This is the hand lever that opens the side door of a wet blast cabinet. It turns on a 6 mm pin, which is the datum; "back" is away from the door's free edge, "out" is away from the door.

- The pin crosses a housing 42 mm wide, whose flat outer face is 7 mm out from the pin and ends 59 mm behind it. The door's face is 46 mm in from the pin.
- A slot in the housing, 8.4 mm wide, runs from 22 mm ahead of the pin to 27 mm behind it.
- Inside, 26 mm in from the pin, slides a spring bolt. Its working face is 5 mm behind the pin and must be pushed back 14 mm against up to 45 N.
- When the door slams, the bolt moves back by itself and the lever stays still.

Hands are wet and gloved. Someone will pull 100 N at the lever's end against its stop. Forty a year.

Pulling a lever outward is easy with a wet glove, so the handle is a long blade over the housing with a short finger reaching in to the bolt. Both are one piece of stainless 304, milled from flat bar.

The finger is 8 mm thick and ends in a 10 mm round, 26 mm from the pin. It only touches the bolt's face, so a slammed bolt can leave it. A turn of 33° gives 26 x sin 33° = 14 mm. The heel is cut to the same 33° and lands on the housing there, so the handle needs no separate stop.

The blade reaches 205 mm from the pin. The bolt's 45 N then takes about 6 N at the hand. It is 36 mm wide, tapers to 24, and bends toward the door beyond the housing, leaving 38 mm behind the tip for fingers.

Just behind the pin the blade is 36 x 10 mm: 100 N x 200 mm on 600 mm³ is 33 MPa.

The part in build123d (millimetres):

```python
"""Latch handle."""

import math
from build123d import *

BOLT_UP = 20
HANDLE_PIVOT, HANDLE_L, HANDLE_W, HANDLE_TURN, FINGER_D, FINGER_T = (55, 46), 205, 36, 33, 10, 8
LATCH_H = 53
LATCH_PIN = 6
HANDLE_BEND = 70
HANDLE_TAPER = 100
HANDLE_HEEL = 10
HANDLE_T = 10
HANDLE_TIP = (24, -8, -1)


def sin(degrees):
    return math.sin(math.radians(degrees))


def cos(degrees):
    return math.cos(math.radians(degrees))


def tan(degrees):
    return math.tan(math.radians(degrees))


def frame(origin, z_dir, x_dir):
    return Plane(origin=origin, x_dir=x_dir, z_dir=z_dir).location


UP = (Align.CENTER, Align.CENTER, Align.MIN)
CUT = Mode.SUBTRACT


def route(points, radii, closed=False):
    """Straights through the points, with an arc of the given radius at each corner; a negative one is a chamfer."""
    points, edges, ends = [Vector(p) for p in points], [], []
    for k, (here, r) in enumerate(zip(points, radii)):
        if not r:
            ends.append((here, None, here))
            continue
        back, on = (points[k - 1] - here).normalized(), (points[(k + 1) % len(points)] - here).normalized()
        if r < 0:
            ends.append((here - back * r, None, here - on * r))
            continue
        half = back.get_angle(on) / 2
        ends.append((here + back * (r / tan(half)), here + (back + on).normalized() * (r / sin(half) - r), here + on * (r / tan(half))))
    for k, (start, middle, end) in enumerate(ends):
        if middle is not None:
            edges.append(Edge.make_three_point_arc(start, middle, end))
        elif start != end:
            edges.append(Edge.make_line(start, end))
        if closed or k < len(ends) - 1:
            edges.append(Edge.make_line(end, ends[(k + 1) % len(ends)][0]))
    return Wire(edges)


def outline(*corners):
    """A sketch through (x, y) or (x, y, corner radius), facing +z."""
    if sum(a[0] * b[1] - a[1] * b[0] for a, b in zip(corners, corners[1:] + corners[:1])) < 0:
        corners = corners[::-1]
    return Face(route([c[:2] for c in corners], [c[2] if len(c) > 2 else 0 for c in corners], closed=True))


def round_bar(d, z0, z1, at=((0, 0),), mode=Mode.ADD):
    """Feature: a cylinder from z0 to z1 at each place."""
    with Locations(*at):
        with Locations((0, 0, z0)):
            Cylinder(d / 2, z1 - z0, align=UP, mode=mode)


def bore(d, z0, z1, at=((0, 0),)):
    """Feature: a hole from z0 to z1 at each place."""
    round_bar(d, z0, z1, at, CUT)


def along_y(x=0, z=0):
    return [frame((x, 0, z), (0, 1, 0), (0, 0, 1))]


def handle_plan():
    side = [(-HANDLE_HEEL, HANDLE_W / 2), (HANDLE_TAPER, HANDLE_W / 2), (HANDLE_L, HANDLE_TIP[0] / 2, 10)]
    return outline(*((x, -y, *r) for x, y, *r in side), *side[::-1])


def handle_side():
    """The lever, seen from the side: it rests on the housing, and its heel meets that when the bolt is drawn."""
    under = LATCH_H - HANDLE_PIVOT[1]
    heel = [(-HANDLE_HEEL, (under + HANDLE_HEEL * sin(HANDLE_TURN)) / cos(HANDLE_TURN)), (under * tan(HANDLE_TURN / 2), under)]
    tip = [(HANDLE_L, z, 3) for z in HANDLE_TIP[1:]]
    return Plane.XZ * outline(*heel, (HANDLE_BEND, under, 60), *tip, (HANDLE_BEND, under + HANDLE_T, 60), (-HANDLE_HEEL, under + HANDLE_T))


reach, under, r = HANDLE_PIVOT[1] - BOLT_UP, LATCH_H - HANDLE_PIVOT[1], FINGER_D / 2
with BuildPart() as handle:
    extrude(handle_side(), HANDLE_W / 2, both=True)
    extrude(handle_plan(), 20, both=True, mode=Mode.INTERSECT)
    extrude(Plane.XZ * outline((-r, -reach), (r, -reach), (r, -14, 20), (10, under, 7), (22, under), (22, under + 9), (-10, under + 9), (-10, 0, 10), (-r, -14, 20)), FINGER_T / 2, both=True)
    round_bar(FINGER_D, -FINGER_T / 2, FINGER_T / 2, along_y(0, -reach))
    bore(LATCH_PIN + 0.1, -FINGER_T / 2, FINGER_T / 2, along_y())

result = handle.part
```
